- Compound gear in a mini servo: takes the motor's drive and passes it on, slower. It turns freely on a fixed 1.5 mm steel pin. Datum: its lower thrust face, on a boss 3.0 mm across. Round the boss the fixed plate lies at z −0.15, with a ring-shaped well for gate marks, 3.0 to 5.8 mm across and 0.25 mm deep.
- Driven by a brass pinion: 8 teeth, module 0.3, 20°, shift +0.5, 7.35 mm away, z −0.15 to 1.15. Reduction 5.125:1.
- Drives an acetal wheel: 34 teeth, module 0.35, shift −0.4, 12.3 mm across, 7.525 mm away on the same side, z 1.25 to 2.45. Reduction 34:9.
- Another gear on the pin rests on its top at z 2.9.
- The gears above can float 0.25 mm.
- 10 mN m at stall, about 3,060 rpm, greased, −10 to 45 °C, damp or dry air.
- Yearly need: 50,000.

Unfilled PA6 runs quietly against the brass pinion and is unlike the acetal wheel it drives, which keeps the wear of both low. Injection moulding gives both sets of teeth and the bore in one mould half, so they share an axis.

The wheel has 41 teeth and a 0.8 mm face, which leaves 0.45 mm under the acetal wheel. The small gear has 9 teeth, shifted out by 0.4 module to lose most of its undercut. It carries 10 / 1.575 = 6.3 N. It runs the full 2.1 mm up to z 2.9, so it covers its mate wherever that floats and also serves as the seat of the gear above.

The bore is 1.54 mm. The 0.04 mm of play allows for nylon shrinking in dry air, and 0.5 mm of wall remains under the teeth. Three pin gates feed the wheel's flat side evenly, to keep it round. They sit on a 4.4 mm circle, over the middle of the well, where their marks have 0.4 mm of room.

CAD program (CadQuery, mm):

```python
"""First gear."""

import math
import cadquery as cq

MESH_1 = (8, 41, 0.3, 0.5, 0.85, 1.0, 0.04)
MESH_2 = (9, 34, 0.35, 0.4, 0.95, 0.95, 0.04)
PRESSURE_ANGLE = 20.0


def pinion_tip_r(mesh):
    return (mesh[0] / 2 + mesh[3] + mesh[4]) * mesh[2]


def wheel_tip_r(mesh):
    return (mesh[1] / 2 - mesh[3] + mesh[5]) * mesh[2]


PLATE_Z = 14.4
THRUST_H = 0.15
END_PLAY = 0.25
GEAR_GAP = END_PLAY + 0.2
FACE_1 = 0.8
FACE_2 = 1.2
GEAR_1_Z = PLATE_Z + THRUST_H
GEAR_2_Z = GEAR_1_Z + FACE_1 + GEAR_GAP
GEAR_3_Z = GEAR_2_Z + FACE_2 + GEAR_GAP
LONG_PIN = (1.5, 16.0)
FIRST_PIN_PLAY = 0.04  # the first gear's unfilled nylon shrinks in dry air
PIN_LEAD_IN = 0.2


def polar(r, angle):
    return (r * math.cos(math.radians(angle)), r * math.sin(math.radians(angle)))


def spur(teeth, module, shift, tip, backlash, first, z):
    """Involute teeth with round roots at height z; one tooth points along the angle first."""
    alpha, r = math.radians(PRESSURE_ANGLE), module * teeth / 2
    base, root = r * math.cos(alpha), r - module * (1.25 - shift)
    foot = max(base, root + 0.2 * module)
    thick = module * (math.pi / 2 + 2 * shift * math.tan(alpha)) - backlash / 2

    def flank(radius, at, side):
        roll = math.acos(base / radius)
        half = thick / (2 * r) + math.tan(alpha) - alpha - math.tan(roll) + roll
        return polar(radius, at + side * math.degrees(half))

    step, mid = 360 / teeth, (foot + tip) / 2
    outline = cq.Workplane("XY", origin=(0, 0, z)).moveTo(*flank(foot, first, -1))
    for k in range(teeth):
        a = first + k * step
        outline = (
            outline.threePointArc(flank(mid, a, -1), flank(tip, a, -1))
            .threePointArc(polar(tip, a), flank(tip, a, 1))
            .threePointArc(flank(mid, a, 1), flank(foot, a, 1))
            .threePointArc(polar(root, a + step / 2), flank(foot, a + step, -1))
        )
    return outline.close()


def pinion(mesh, toward, z):
    """The small gear of a mesh, with a tooth toward its wheel."""
    return spur(mesh[0], mesh[2], mesh[3], pinion_tip_r(mesh), mesh[6], toward, z)


def wheel(mesh, toward, z):
    """The large gear of a mesh, with a gap toward its pinion."""
    return spur(mesh[1], mesh[2], -mesh[3], wheel_tip_r(mesh), mesh[6], toward + 180 / mesh[1], z)


result = (
    wheel(MESH_1, 180, 0)
    .extrude(FACE_1)
    .union(pinion(MESH_2, 180, FACE_1).extrude(GEAR_3_Z - GEAR_1_Z - FACE_1))
    .faces("<Z")
    .workplane(origin=(0, 0, 0))
    .cskHole(LONG_PIN[0] + FIRST_PIN_PLAY, LONG_PIN[0] + 2 * PIN_LEAD_IN, 60)
)
```
